This cap carries a gearmotor by its face and closes the holder round it, at a front wheel of an indoor rover. Datum: middle of the motor's face, x forward, z outward, in mm. The motor has a 7 mm boss, 2.5 high, and two M3 threads, 5.5 deep, at (0, ±8.5). The holder has M3 inserts, 4 long, at (12.5, ±11).

An 8 mm wheel hub turns on the shaft from z = 3.5 outward, with a set screw at z = 10 that must stay in reach. The rover's floor is 18 from the axis. The wheel, at z = 23, carries up to 9 N upward and 9 N sideways, and knocks against 10 mm door strips; its shaft is only 4 mm thick. The motor stalls at 0.6 N m. Two caps are made a year.

Strips hit this wheel first, and the 4 mm shaft is the weak part. I therefore make the cap 7 mm thick, so that it surrounds the first 3.5 mm of the hub with a bore of 8.6 mm. The hub runs 0.3 mm clear. A hard knock can still bend the shaft, but the hub then lands on the bore, which limits the bend. The set screw's middle is 3 mm outside the cap.

It is solid PETG, printed on the face that takes the motor, so that face is flat. A 7.3 mm hole centres the boss.

The motor's screw heads sit in pockets 5 mm from the face. M3 x 10 screws then enter the gearbox by 5 mm, just short of the 5.5 mm threads' end. At stall they share 600/17 = 35 N each.

The outline is an egg that covers the two outer screws and stays 0.2 mm below the floor. There is also a spare 3 mm hole in its nose.

CAD program (build123d, mm):

```python
"""Front cap."""

import math
from build123d import *

M3_CLEAR = 3.4
LEAD_IN = 0.4
FACE_PITCH = 17
FACE_BOSS_D = 7
NOSE = 5
NOSE_R = 18
HEEL_R = 15
NOSE_HOLE, EGG_INSET = (12.5, 11), 0.2  # the housing stays this far under the base
SPARE_HOLE_X, SPARE_HOLE_D = 19, 3
FRONT_CAP_T, HUB_PLAY, HEAD_SEAT_D, HEAD_SEAT_Z = 7, 0.6, 6, 5
REAR_CAP_T = 3
HUB_D = 8
MIN_Z = (Align.CENTER, Align.CENTER, Align.MIN)


def round_bar(d, z0, z1, at=((0, 0),), mode=Mode.ADD):
    """Upright cylinders from z0 to z1, in the part that is being built."""
    with Locations(*[(x, y, z0) for x, y in at]):
        Cylinder(d / 2, z1 - z0, align=MIN_Z, mode=mode)


def egg(inset=0.0):
    """Outline of the motor housing: a round nose ahead of the axle and a smaller heel about it."""
    big, small, lean = NOSE_R - inset, HEEL_R - inset, math.asin((NOSE_R - HEEL_R) / NOSE)
    nx, ny = -math.sin(lean), math.cos(lean)
    with BuildSketch() as outline:
        with BuildLine():
            ThreePointArc((NOSE + big * nx, -big * ny), (NOSE + big, 0), (NOSE + big * nx, big * ny))
            Line((NOSE + big * nx, big * ny), (small * nx, small * ny))
            ThreePointArc((small * nx, small * ny), (-small, 0), (small * nx, -small * ny))
            Line((small * nx, -small * ny), (NOSE + big * nx, -big * ny))
        make_face()
    return outline.sketch


FACE_HOLES = [(0, -FACE_PITCH / 2), (0, FACE_PITCH / 2)]
NOSE_HOLES = [(NOSE_HOLE[0], -NOSE_HOLE[1]), NOSE_HOLE]
BOSS_HOLE_D = FACE_BOSS_D + 0.3


def motor_cap(thickness):
    """Carries the gearmotor by its face, and closes the cradle. Origin: the middle of that face."""
    outline = egg(EGG_INSET)
    with BuildPart() as cap:
        extrude(outline, amount=thickness)
        chamfer(cap.edges().group_by(Axis.Z)[-1], LEAD_IN)
        round_bar(BOSS_HOLE_D, 0, thickness, mode=Mode.SUBTRACT)
        Cone(BOSS_HOLE_D / 2 + LEAD_IN, BOSS_HOLE_D / 2, LEAD_IN, align=MIN_Z, mode=Mode.SUBTRACT)
        round_bar(M3_CLEAR, 0, thickness, FACE_HOLES + NOSE_HOLES, Mode.SUBTRACT)
        round_bar(SPARE_HOLE_D, 0, thickness, [(SPARE_HOLE_X, 0)], Mode.SUBTRACT)
    return cap.part


blank = motor_cap(FRONT_CAP_T)
with BuildPart() as cap:
    add(blank)
    round_bar(HUB_D + HUB_PLAY, REAR_CAP_T, FRONT_CAP_T, mode=Mode.SUBTRACT)
    round_bar(HEAD_SEAT_D, HEAD_SEAT_Z, FRONT_CAP_T, FACE_HOLES, Mode.SUBTRACT)

result = cap.part
```
